When a plug-in module slides into a laboratory instrument, two of these pins must line it up before its connectors touch, and then stop it. Each stands on an upright steel wall, held by an M3 screw from behind. Measured from that wall, the module's front panel comes to rest at 8.48 mm; it has a 4.3 mm hole for each pin. The connector shells first meet when the panel is still 5.5 mm short of rest. The panel may arrive 0.5 mm off to either side. The instrument's own connectors float 0.8 mm each way. A lever closes the module with up to 80 N, shared by both pins. The pins are handled and wiped in a humid lab. 1,600 are needed a year.

The pin has to catch, centre and stop, so I give it a point, a parallel nose and a shoulder. The nose is 3.4 mm, which leaves 0.45 mm all round in the hole; the connectors' 0.8 mm of float takes that up. Its tip narrows to 1.2 mm and so finds the hole with the panel up to 1.55 mm off, three times the stated error.

The whole pin is 15.98 mm long. Its taper takes the last 1.8 mm, so the full diameter is in the hole with 5.7 mm to go, just before the shells meet at 5.5 mm.

The body is 7 mm across and ends at 8.48 mm. Hands wipe over its shoulder's rim, which plain turning would leave sharp, so the rim is broken by 0.2 mm. That takes the ring on which the shoulder bears round the hole from 24 mm² to 20 mm²: 40 N / 20 mm² = 2.0 MPa, which will not mark the panel. The foot has an M3 thread 5.5 mm deep.

All of this is round, so it is turned from bar. Stainless 303 cuts freely and needs no plating that would wear off the nose.

The part in build123d (millimetres):

```python
"""Guide pin."""

from build123d import *

THIN = 1.52
EDGE = 0.3  # chamfer on the foot's edge
BULKHEAD_X = 220
FRAME_X = (230, 430)
GUIDE_D = 3.4
RIM = 0.2  # chamfer on the shoulder's rim, which hands wipe over


def bores(plane, places, d, start, end):
    """Cylinders at those places of the plane, from start to end along its normal."""
    low = plane.offset(min(start, end))
    return [Solid.make_cylinder(d / 2, abs(end - start), Plane(low.from_local_coords(p), z_dir=low.z_dir)) for p in places]


def turned(points):
    """A body of revolution about z from (radius, z) points."""
    with BuildPart(mode=Mode.PRIVATE) as body:
        with BuildSketch(Plane.XZ):
            with BuildLine():
                Polyline(*points, close=True)
            make_face()
        revolve(axis=Axis.Z)
    return body.part


LEVEL = Plane.XY
GUIDE_SHOULDER, GUIDE_BODY, GUIDE_TAP = FRAME_X[0] - BULKHEAD_X - THIN, 7, (5.5, 6.8)
GUIDE_TIP = GUIDE_SHOULDER + 7.5
GUIDE_NOSE = [(0.6, GUIDE_TIP), (GUIDE_D / 2, GUIDE_TIP - 1.8), (GUIDE_D / 2, GUIDE_SHOULDER), (GUIDE_BODY / 2 - RIM, GUIDE_SHOULDER),
              (GUIDE_BODY / 2, GUIDE_SHOULDER - RIM)]


def tapped(plane, places, d, face, way, depths):
    """Blind tapped holes from that face of the plane, going the given way."""
    core = {3: 2.5, 4: 3.3}[d]
    return bores(plane, places, d, face, face + way * depths[0]) + bores(plane, places, core, face, face + way * depths[1])


with BuildPart() as pin:
    add(turned([(0, GUIDE_TIP), *GUIDE_NOSE, (GUIDE_BODY / 2, EDGE), (GUIDE_BODY / 2 - EDGE, 0), (0, 0)]))
    add(tapped(LEVEL, [(0, 0)], 3, 0, 1, GUIDE_TAP), mode=Mode.SUBTRACT)

result = pin.part
```
